A CNC router's bed stands on a front and a rear leg. On each side a low member ties the legs together. Lengths are from the rear leg's plate, heights from the floor.

- It spans 2,195 mm between two flat, closed leg plates.
- Its top, at 205 mm, carries a post 100 mm across × 120 mm along, centred at 1,090 mm. The post presses down with up to 400 N.
- At the same station a cross tie, 120 mm wide and 105 to 205 mm high, meets its inner face.
- Its outer face is flush with the post's. On one side of the machine, two arms 60 mm wide bear on it at 155 and 1,555 mm, between heights of 110 and 197 mm.
- The finished frame is heated to relieve its stresses.
- 300 are needed a year.

The member is long, lightly loaded and has neighbours on three faces, so a square tube suits it: flat sides for the tie and the arms, and a top as wide as the post. I take 100 × 100 × 4 mm S235 tube, sawn square to 2,195 mm and welded in.

With 400 N at mid-span the moment is 400 × 2,195 / 4 = 220 N m. On a section modulus of about 45,000 mm³ that is 5 N/mm², with a sag of about 0.2 mm. Strength does not set the size; the width of the post and the height of the cross tie do.

The leg plates close both ends. Air trapped inside would build up pressure when the frame is heated, so a 6 mm vent goes through the bottom wall at mid-length. There it faces the floor and stays clear of the post, tie and arms.

The model, in build123d:

```python
"""Stretcher, along y from the rear leg to the front one, z up.

The origin is the tube's middle: 1,097.5 mm from the rear leg's plate and 155 mm above the floor."""

from build123d import *

RIGHT = (1, 0, 0)
FRONT = (0, 1, 0)
UP = (0, 0, 1)
DOWN = (0, 0, -1)
CUT = Mode.SUBTRACT


def pair(reach, about=0):
    return (about - reach, about + reach)


LEG_Y = (385, 2780)
LEG_DEPTH = 200
STRETCHER_TUBE = (100, 100, 4)
STRETCHER_Y = (LEG_Y[0] + LEG_DEPTH / 2, LEG_Y[1] - LEG_DEPTH / 2)
VENT = 6  # in every closed hollow of a weldment


def frame(at, z=UP, x=None):
    """A place whose z axis points along z."""
    x = x or (RIGHT if abs(Vector(z).X) < 0.99 else FRONT)
    return Location(Plane(origin=at, x_dir=x, z_dir=z))


def rods(points, way, d, length, mode=Mode.ADD):
    with Locations(*[frame(p, way) for p in points]):
        Cylinder(d / 2, length, align=(Align.CENTER, Align.CENTER, Align.MIN), mode=mode)


def holes(points, way, d, depth, sink=None):
    """Holes that enter at the points; sink is a counterbore's diameter and depth."""
    rods(points, way, d, depth, CUT)
    if sink:
        rods(points, way, *sink, CUT)


def taps(places, d, depth, origin=(0, 0, 0)):
    """A hole under each of these places; origin is where the piece's own origin lies among them."""
    for place in places:
        holes([place.position - Vector(origin)], place.position - (place * Pos(*UP)).position, d, depth)


def outline(points):
    """A face through (u, v) or (u, v, corner radius)."""
    with BuildSketch(mode=Mode.PRIVATE) as sketch:
        Polygon(*[p[:2] for p in points], align=None)
        for u, v, radius in (p for p in points if len(p) == 3):
            fillet(sketch.vertices().sort_by_distance((u, v, 0))[0], radius)
    return sketch.sketch


def rounded(u, v, radius):
    return [(u[0], v[0], radius), (u[1], v[0], radius), (u[1], v[1], radius), (u[0], v[1], radius)]


def prism(axis, ends, shape, mode=Mode.ADD):
    """Extrudes an outline along an axis; its coordinates are (y, z), (x, z) or (x, y)."""
    plane = {"x": Plane.YZ.offset(min(ends)), "y": Plane.XZ.offset(-max(ends)), "z": Plane.XY.offset(min(ends))}[axis]
    extrude(plane * (outline(shape) if isinstance(shape, list) else shape), abs(ends[1] - ends[0]), dir=plane.z_dir, mode=mode)


def tube(axis, section, length):
    """Rectangular hollow section about the origin."""
    w, h, wall = section
    prism(axis, pair(length / 2), rounded(pair(w / 2), pair(h / 2), 1.6 * wall))
    prism(axis, pair(length / 2), rounded(pair(w / 2 - wall), pair(h / 2 - wall), 0.6 * wall), CUT)


axis = "y"
section = STRETCHER_TUBE
length = STRETCHER_Y[1] - STRETCHER_Y[0]
ties = ()
origin = (0, 0, 0)

with BuildPart() as part:
    tube(axis, section, length)
    holes([(0, 0, 0)], FRONT if axis == "z" else DOWN, VENT, section[1] / 2)
    taps(ties, 4, section[2], origin)

result = part.part
```
